This cap closes the rod end of a hosed-down air cylinder: 12 bar, 80 °C, 30,000 a year. Datums are the bore's axis and the mounting face (z = 0, barrel positive).

- Barrel: face at z = 33, bore 50, O-ring 46 x 2; outline 64 mm wide, flat side 32 mm from the axis.
- Machine: 40 d11 boss, 11.5 mm long.
- Four M8 screws, 46.5 mm square: heads 13 x 24 mm, below flush; 16.3 mm into the barrel; 4 kN each.
- Rod 20: bush 23 x 20, flange 30 x 1.5; seal 30 x 10.7, bead 32. Key flats reach z = -29.5.
- Cushion ring: 36 mm, 6 mm deep, bead 37.2, at z = 40; it passes on 6.9 kN. A 24 mm plug passes it to z = 17.
- On the flat side: G1/4 port at z = 22.5; needle with M5 x 0.5 thread, 6.5 mm collar and 3 mm seat, under an M9 x 0.5 ring 4 mm thick. Trapped air must pass the needle.

The flat, smooth face leaves thick metal round the screws. I cast the cap in A356 in a gravity die, because pressure die casting tends to trap gas in thick sections. Seats, bores and threads are machined, and the outside is painted.

- The body has 1.5° of draft; a level pad carries port and needle side by side.
- Screw sinks are 13.5 mm wide and 24.3 mm deep, which leaves an 8.7 mm web under each head.
- The 7 mm spigot's O-ring groove is 46.8 mm across, so the 2 mm cord is squeezed to 1.6 mm.
- A pocket, 27 mm at its mouth, connects the port with the cushion ring and clears the plug by at least 0.9 mm.
- The 2.5 mm bypass starts between the O-ring groove and the ring's groove, with about 1 mm of metal on each side. It tilts 7° to come out beside the needle.
- In front of the boss a cone runs to z = -27. It holds the rod seal, which traps the bush's flange.

The part in CadQuery (millimetres):

```python
"""Front cap."""

from math import acos, atan2, cos, degrees, hypot, radians, sin, sqrt, tan
import cadquery as cq

BORE = 50  # H9, honed to Ra 0.3
PATTERN = 46.5  # four M8 at each end
BOSS_D = 39.85  # 40 d11
FRONT_BOSS_L = 11.5
PORT_D = 13.16
PORT_DRILL = 11.8
PORT_DEPTH = 12
WIDTH = 64
HALF = WIDTH / 2
DRUM_R = 28
LOBE = HALF - PATTERN / 2  # a screw's centre to the side and to the flank of its lobe
CORNER_R, FLANK_R, CREASE_R = 8.5, 3, 1.2
CAP_L = 33
DRAFT = 1.5
CORE_DRAFT = 2
FACE_EDGE_R = 0.5
PAD_W, PAD_FROM, PAD_R = 42, 4.5, 1.5
PORT_X, PORT_Z = -5.5, 22.5
NEEDLE_X, NEEDLE_Z = 10.4, 13
NOSE_L, NOSE_ROOT_D, NOSE_TIP_D, NOSE_R = 27, 38.5, 36.5, 1.2
STEP_ANGLE, STEP_R, BOSS_ROOT_R = 30, 2, 0.4  # blends of the front boss
BREAK, SMALL_BREAK = 0.4, 0.3  # chamfers of edges and mouths
SINK_D, SINK_DEPTH = 13.5, 24.3  # for the screws' heads
SCREW_HOLE_D = 8.6
SPIGOT_D, SPIGOT_L = 49.9, 7
SPIGOT_END = CAP_L + SPIGOT_L
SPIGOT_GROOVE_D, SPIGOT_GROOVE_W, SPIGOT_GROOVE_Z = 46.8, 2.7, CAP_L + 3  # for O-ring 46 x 2
POCKET_D, POCKET_R = 27, 2  # its rim backs the cushion ring close to the plug
FRONT_FLOOR = 6.5
SEAT_D, SEAT_L = 36, 6  # for the cushion ring
SEAT_GROOVE_D, SEAT_GROOVE_W = 37.2, 2
BYPASS_D, BYPASS_Y, BYPASS_TILT = 2.5, 18.7, 7  # it starts between the two grooves and ends under the needle's thread
BYPASS_L = (SPIGOT_END - NEEDLE_Z) / cos(radians(BYPASS_TILT))
BYPASS_ANGLE = degrees(atan2(BYPASS_Y, NEEDLE_X))
PORT_DRILL_DEPTH, SEAT_DRILL_DEPTH = 26, 28  # both break into the pocket
NOTCH_W, NOTCH_DEPTH, NOTCH_R, NOTCH_DRAFT = 4, 1.5, 1.5, 5  # cast in
GLAND_D, GLAND_L = 30, 12.5  # for the rod seal and the bush's flange
GLAND_GROOVE_D, GLAND_GROOVE_W, GLAND_GROOVE_AT = 32, 2, 3
RETAINER_D, RETAINER_SUNK = 9, 0.3
RETAINER_PITCH = 0.5
RETAINER_T = 4
RETAINER_DRILL, RETAINER_DEPTH = RETAINER_D - RETAINER_PITCH, RETAINER_SUNK + RETAINER_T
RETAINER_TAP_DEPTH = RETAINER_DEPTH - 1.5 * RETAINER_PITCH
VALVE_BORE_D, VALVE_BORE_DEPTH = 6.6, 9.7
NEEDLE_THREAD_D = 5
VALVE_THREAD_DEPTH = 17.5
VALVE_ROOM_D, VALVE_SEAT_DEPTH, VALVE_SEAT_D = 4.5, 18.5, 3
BUSH_SEAT_D = 23


def ring(*points):
    """A round piece, from (radius, z) points of half its section."""
    return cq.Workplane("XZ").polyline(points).close().revolve(360, (0, 0, 0), (0, 1, 0))


def outline(z):
    """Four lobes round a drum, filled in flat on the port side, as drafted at height z."""
    inset = (CAP_L - z) * tan(radians(DRAFT))
    flank = LOBE * sqrt(2)
    flank_x = HALF - FLANK_R
    flank_y = flank_x - flank + FLANK_R * sqrt(2)
    crease = degrees(acos((LOBE + CREASE_R) / (DRUM_R + CREASE_R))) - 45
    crease_x = (DRUM_R + CREASE_R) * cos(radians(crease))
    crease_y = (DRUM_R + CREASE_R) * sin(radians(crease))
    # Arcs of one side: centre, radius, first and last angle
    recess = [
        (flank_x, -flank_y, FLANK_R - inset, 0, 45),
        (crease_x, -crease_y, CREASE_R + inset, 225, 180 - crease),
        (0, 0, DRUM_R - inset, -crease, crease),
        (crease_x, crease_y, CREASE_R + inset, 180 + crease, 135),
        (flank_x, flank_y, FLANK_R - inset, -45, 0),
    ]
    corner = [(HALF - CORNER_R, HALF - CORNER_R, CORNER_R - inset, 0, 90)]
    arcs = []
    for side in (0, 90, 180, 270):
        c, s = cos(radians(side)), sin(radians(side))
        for x, y, r, first, last in corner if side == 90 else recess + corner:
            arcs.append([
                (x * c - y * s + r * cos(radians(side + a)), x * s + y * c + r * sin(radians(side + a)))
                for a in (first, (first + last) / 2, last)
            ])
    at = arcs[0][0]
    shape = cq.Workplane("XY", origin=(0, 0, z)).moveTo(*at)
    for start, middle, end in arcs:
        if hypot(start[0] - at[0], start[1] - at[1]) > 1e-6:
            shape = shape.lineTo(*start)
        shape = shape.threePointArc(middle, end)
        at = end
    return shape.close().val()


def pad_plane(x, z, depth=0):
    """On the pad of a cap or at a depth under it, looking out of it."""
    return cq.Plane((x, HALF - depth, z), (1, 0, 0), (0, 1, 0))


def bypass_place():
    """At the bypass's mouth, looking out of it."""
    tilt = radians(BYPASS_TILT)
    return cq.Plane((NEEDLE_X, BYPASS_Y, SPIGOT_END), (1, 0, 0), (0, sin(tilt), cos(tilt)))


def pad_outline():
    height = CAP_L - PAD_FROM
    return (
        cq.Sketch()
        .push([(0, height / 2)])
        .trapezoid(PAD_W, height, 90 - DRAFT)
        .reset()
        .vertices(">Y")
        .fillet(PAD_R)
    )


def cap_block():
    """The cast outside: drafted body and port pad."""
    body = cq.Workplane(obj=cq.Solid.makeLoft([outline(0), outline(CAP_L)], True))
    body = body.faces("<Z").edges().fillet(FACE_EDGE_R)
    pad = cq.Workplane(pad_plane(0, CAP_L)).placeSketch(pad_outline()).extrude(-PAD_R)
    return body.union(pad)


def pocket(floor):
    """The cored room behind the cushion ring, which the port opens into."""
    mouth = SPIGOT_END - SEAT_L
    room = cq.Solid.makeCone(
        POCKET_D / 2 - (mouth - floor) * tan(radians(CORE_DRAFT)), POCKET_D / 2, mouth - floor, cq.Vector(0, 0, floor)
    )
    return cq.Workplane(obj=room).faces("<Z").edges().fillet(POCKET_R)


def notch():
    """The cast groove across the spigot's face, at the bypass's mouth."""
    height = 2 * NOTCH_DEPTH
    floor_w = NOTCH_W - 2 * height * tan(radians(NOTCH_DRAFT))
    section = (
        cq.Sketch()
        .push([(0, height / 2)])
        .trapezoid(floor_w, height, 90 + NOTCH_DRAFT)
        .reset()
        .vertices("<Y")
        .fillet(NOTCH_R)
    )
    return (
        cq.Workplane("YZ", origin=(0, 0, SPIGOT_END - NOTCH_DEPTH))
        .placeSketch(section)
        .extrude(BORE)
        .rotate((0, 0, 0), (0, 0, 1), BYPASS_ANGLE)
    )


def cap(floor):
    """A cap without its boss."""
    seat = SPIGOT_END - SEAT_L
    groove = SPIGOT_GROOVE_Z - SPIGOT_GROOVE_W / 2, SPIGOT_GROOVE_Z + SPIGOT_GROOVE_W / 2
    part = cap_block()
    # Spigot with its O-ring groove
    part = part.union(ring((0, CAP_L), (SPIGOT_D / 2, CAP_L), (SPIGOT_D / 2, groove[0]), (SPIGOT_GROOVE_D / 2, groove[0]), (SPIGOT_GROOVE_D / 2, groove[1]),
                           (SPIGOT_D / 2, groove[1]), (SPIGOT_D / 2, SPIGOT_END - 2 * BREAK), (SPIGOT_D / 2 - 2 * BREAK, SPIGOT_END), (0, SPIGOT_END)))
    # Pocket, and the cushion ring's seat with its snap groove
    part = part.cut(pocket(floor))
    part = part.cut(ring((0, seat - BREAK), (POCKET_D / 2 + SMALL_BREAK - BREAK, seat - BREAK), (POCKET_D / 2 + SMALL_BREAK, seat),
                         (SEAT_GROOVE_D / 2, seat), (SEAT_GROOVE_D / 2, seat + SEAT_GROOVE_W), (SEAT_D / 2, seat + SEAT_GROOVE_W),
                         (SEAT_D / 2, SPIGOT_END - BREAK), (SEAT_D / 2 + BREAK, SPIGOT_END), (0, SPIGOT_END)))
    # Screw holes, sunk for the heads
    screws = cq.Workplane("XY").rarray(PATTERN, PATTERN, 2, 2)
    part = part.cut(screws.circle(SCREW_HOLE_D / 2).extrude(CAP_L))
    heads = cq.Workplane("XY").rarray(PATTERN, PATTERN, 2, 2)
    part = part.cut(heads.circle(SINK_D / 2).extrude(SINK_DEPTH))
    # Port G1/4
    part = (
        cq.Workplane(pad_plane(PORT_X, PORT_Z), obj=part.val())
        .pushPoints([(0, 0)]).cskHole(PORT_D, PORT_D + 2 * BREAK, 90, PORT_DEPTH)
        .pushPoints([(0, 0)]).hole(PORT_DRILL, PORT_DRILL_DEPTH)
    )
    # Cushion valve: retainer's thread and step, sealing bore, needle's thread, room and seat
    part = (
        cq.Workplane(pad_plane(NEEDLE_X, NEEDLE_Z), obj=part.val())
        .pushPoints([(0, 0)]).cskHole(RETAINER_D, RETAINER_D + RETAINER_SUNK, 90, RETAINER_TAP_DEPTH)
        .pushPoints([(0, 0)]).hole(RETAINER_DRILL, RETAINER_DEPTH)
    )
    part = (
        cq.Workplane(pad_plane(NEEDLE_X, NEEDLE_Z, RETAINER_DEPTH), obj=part.val())
        .pushPoints([(0, 0)]).cskHole(VALVE_BORE_D, VALVE_BORE_D + 2 * SMALL_BREAK, 90, VALVE_BORE_DEPTH - RETAINER_DEPTH)
    )
    part = (
        cq.Workplane(pad_plane(NEEDLE_X, NEEDLE_Z), obj=part.val())
        .pushPoints([(0, 0)]).hole(NEEDLE_THREAD_D, VALVE_THREAD_DEPTH)
        .pushPoints([(0, 0)]).hole(VALVE_ROOM_D, VALVE_SEAT_DEPTH)
        .pushPoints([(0, 0)]).hole(VALVE_SEAT_D, SEAT_DRILL_DEPTH)
    )
    # Bypass from the spigot's face to the valve, and the notch at its mouth
    part = cq.Workplane(bypass_place(), obj=part.val()).pushPoints([(0, 0)]).hole(BYPASS_D, BYPASS_L)
    return part.cut(notch())


def nose_section():
    """Half the section of the centring boss and of the cast cone in front of it."""
    step = (BOSS_D - NOSE_ROOT_D) / 2 / tan(radians(STEP_ANGLE))
    return (
        cq.Sketch()
        .polygon([(0, -NOSE_L), (NOSE_TIP_D / 2, -NOSE_L), (NOSE_ROOT_D / 2, -FRONT_BOSS_L - step), (BOSS_D / 2, -FRONT_BOSS_L), (BOSS_D / 2, 0), (0, 0), (0, -NOSE_L)])
        .vertices(cq.selectors.BoxSelector((1, -FRONT_BOSS_L - 2 * step, -1), (BOSS_D, -FRONT_BOSS_L / 2, 1)))
        .fillet(STEP_R)
        .reset()
        .vertices(cq.selectors.NearestToPointSelector((NOSE_TIP_D / 2, -NOSE_L, 0)))
        .fillet(NOSE_R)
        .reset()
    )


groove = -NOSE_L + GLAND_GROOVE_AT, -NOSE_L + GLAND_GROOVE_AT + GLAND_GROOVE_W
floor = GLAND_L - NOSE_L
nose = cq.Workplane("XZ").placeSketch(nose_section()).revolve(360, (0, 0, 0), (0, 1, 0))
front = cap(FRONT_FLOOR).union(nose)
front = (
    front.edges("%CIRCLE")
    .filter(lambda e: abs(e.radius() - BOSS_D / 2) < 0.01 and abs(e.Center().z) < 0.01)
    .fillet(BOSS_ROOT_R)
)
# Rod seal's gland with its snap groove, and the bush's seat
front = front.cut(ring((0, -NOSE_L), (GLAND_D / 2 + BREAK, -NOSE_L), (GLAND_D / 2, BREAK - NOSE_L), (GLAND_D / 2, groove[0]), (GLAND_GROOVE_D / 2, groove[0]),
                       (GLAND_GROOVE_D / 2, groove[1]), (GLAND_D / 2, groove[1]), (GLAND_D / 2, floor), (BUSH_SEAT_D / 2 + BREAK, floor),
                       (BUSH_SEAT_D / 2, floor + BREAK), (BUSH_SEAT_D / 2, CAP_L), (0, CAP_L)))

result = front
```
